Design the support for one end of a belt-driven countershaft in a dusty sanding head. Two identical supports face each other. Heights are from the shaft's axis.

- Bearing: sealed 6202, 15 x 35 x 11 mm. The shaft's shoulders keep the two bearings apart, with 0.5 mm of end float between the supports, so each support also stops its bearing endways, touching only the outer ring.
- Base: flat, 40 mm below the axis. M5 screws come up through it 35 mm either side of the axis; 4 mm dowels, 18 mm either side, stand 8 mm out of it.
- Cover: sheet sides 52.5 mm from the axis, held by M5 screws 32 mm below it. Its roof is 43.5 mm above the axis.
- Load on the belt's side: 560 N in steady running and 1.2 kN at peak, toward the base. The far support is lifted with up to 130 N.
- Quantity: 60 a year.

The large load presses the support onto its base and the lifting one is small, so strength is easy; what counts is a true bore at the right height. The block is milled from 6061-T6, 20 mm thick.

The 35 mm seat is bored 16 mm deep from one face. Behind it a 29 mm hole leaves a 4 mm lip that stops the outer ring and clears the inner one. No circlip is needed, because the shaft keeps each bearing within 0.5 mm of its lip.

The foot is 105 mm wide, so its ends meet the cover's sides and take their screws directly in 10 mm of thread. Above that the sides slope in to a 32 mm crown, 27 mm over the axis. At least 9.5 mm of metal stays round the bearing.

The sole has two M5 threads 13 mm deep, and two dowel holes 9 mm deep for dowels that enter 8 mm. As the block is symmetrical, one form serves both ends.

The model, in FreeCAD:

```python
"""Bearing block. The origin is on the shaft's axis, y up; HOOD_TOP and COVER_SCREW_Z are heights over the belt's other shaft, which lies CENTRES below."""

import FreeCAD as App
import Part
from FreeCAD import Vector

HOOD_TOP = 109
COUNTER_BEARING = (15, 21.4, 35, 11)
CENTRES = 155
COVER_T = 1.5
COVER_SIDE = 54
COVER_SCREW_Z = 123
BASE_T = 6
BASE_TOP = HOOD_TOP + BASE_T
FOOT, FOOT_HALF = BASE_TOP - CENTRES, COVER_SIDE - COVER_T  # a block's sole, from the countershaft
BLOCK_T, BLOCK_SEAT, BLOCK_BORE, BLOCK_SHOULDER, BLOCK_CROWN, BLOCK_TOP, BLOCK_R = 20, 16, 29, -22, 16, 27, 4
FOOT_SCREW_Y, FOOT_THREAD, SIDE_THREAD, DOWEL_Y, DOWEL_D, DOWEL_L = 35, 13, 10, 18, 4, 14
DOWEL_IN = DOWEL_L - BASE_T  # pressed in until flush with the base
THREAD = {3: (0.5, 2.5, 3.4), 4: (0.7, 3.3, 4.5), 5: (0.8, 4.2, 5.5), 6: (1, 5, 6.6), 8: (1.25, 6.8, 9)}
EDGE = 0.5


def drilled_depth(d, thread):
    return thread + 3 * THREAD[d][0]


def blind_hole(place, direction, d, depth):
    """A drilled hole with the drill's point."""
    hole = Part.makeCylinder(d / 2, depth, place, direction)
    return hole.fuse(Part.makeCone(d / 2, 0, 0.3 * d, place + direction * depth, direction))


def tapped_hole(place, direction, d, thread):
    hole = blind_hole(place, direction, THREAD[d][1], drilled_depth(d, thread))
    return hole.fuse(Part.makeCylinder(d / 2, thread, place, direction))


def stand(shoulder, crown, top, thickness):
    half = [(FOOT_HALF, FOOT), (FOOT_HALF, shoulder), (crown, top)]
    points = [Vector(x, y, 0) for x, y in half + [(-x, y) for x, y in half[::-1]]]
    body = Part.Face(Part.makePolygon(points + points[:1])).extrude(Vector(0, 0, thickness))

    def upright(shape):
        return [e for e in shape.Edges if e.BoundBox.ZLength > thickness / 2]

    body = body.makeFillet(BLOCK_R, [e for e in upright(body) if e.CenterOfMass.y > FOOT + 1])
    return body.makeChamfer(1, [e for e in upright(body) if e.CenterOfMass.y < FOOT + 1])


def drill_stand(body, thickness):
    up = Vector(0, 1, 0)
    for side in (-1, 1):
        body = body.cut(tapped_hole(Vector(side * FOOT_SCREW_Y, FOOT, thickness / 2), up, 5, FOOT_THREAD))
        body = body.cut(blind_hole(Vector(side * DOWEL_Y, FOOT, thickness / 2), up, DOWEL_D, DOWEL_IN + 1))
        cover_screw = Vector(side * FOOT_HALF, COVER_SCREW_Z - CENTRES, thickness / 2)
        body = body.cut(tapped_hole(cover_screw, Vector(-side, 0, 0), 5, SIDE_THREAD))
    return body


block = stand(BLOCK_SHOULDER, BLOCK_CROWN, BLOCK_TOP, BLOCK_T)
seat_r = COUNTER_BEARING[2] / 2
block = block.cut(Part.makeCylinder(BLOCK_BORE / 2, BLOCK_T))
block = block.cut(Part.makeCylinder(seat_r, BLOCK_SEAT, Vector(0, 0, BLOCK_T - BLOCK_SEAT)))
block = block.cut(Part.makeCone(seat_r, seat_r + EDGE, EDGE, Vector(0, 0, BLOCK_T - EDGE)))
block = drill_stand(block, BLOCK_T)

result = block
Part.show(result)
```
